One housing design serves both ends of a tilting machine table, but only one end has a worm drive. At the other end the worm's bore stays empty, and this part closes one of its two mouths for good so that the oil bath can't run out.

- Bore: 36 H7 in cast iron, with a 0.5 mm chamfer at its mouth. It is open to the oil behind.
- The mouth lies at the bottom of a round recess, 57 mm across and 8 mm deep. A flat plate covers the recess, so nothing may stand out of it.
- Oil pressure: up to 0.2 bar, where the filler's relief valve opens.
- Nothing turns or slides here, and the part needn't come out again.
- Number needed: 200 a year.

This closure only has to stay tight and stay put. The oil pushes with 0.02 MPa × 1,018 mm² = 20 N, so a press fit holds it without thread, screws or sealing ring.

It is a solid disc, turned from C45 bar, parted off, faced and blackened. Its diameter is 36.05 mm. An H7 bore of this size may be up to 0.025 mm over, so at least 0.025 mm of interference is left in the largest one.

The plug is 10 mm long. A 1 mm chamfer on the inner end starts it straight in the bore, and the outer edge is broken by 0.5 mm, which leaves 8.5 mm of gripping length. Pressed in level with the bottom of the recess, it stays at least 8 mm clear of the cover plate.

The model, in CadQuery:

```python
"""Bore plug."""

import cadquery as cq

PRESS = 0.05
EDGE = 0.5  # broken edges
LEAD_IN = 1
NEEDLE_D = 36
BORE_PLUG_L = 10


plug = (
    cq.Workplane("XY")
    .circle((NEEDLE_D + PRESS) / 2)
    .extrude(-BORE_PLUG_L)
    .faces(">Z")
    .edges()
    .chamfer(EDGE)
    .faces("<Z")
    .edges()
    .chamfer(LEAD_IN)
)

result = plug
```
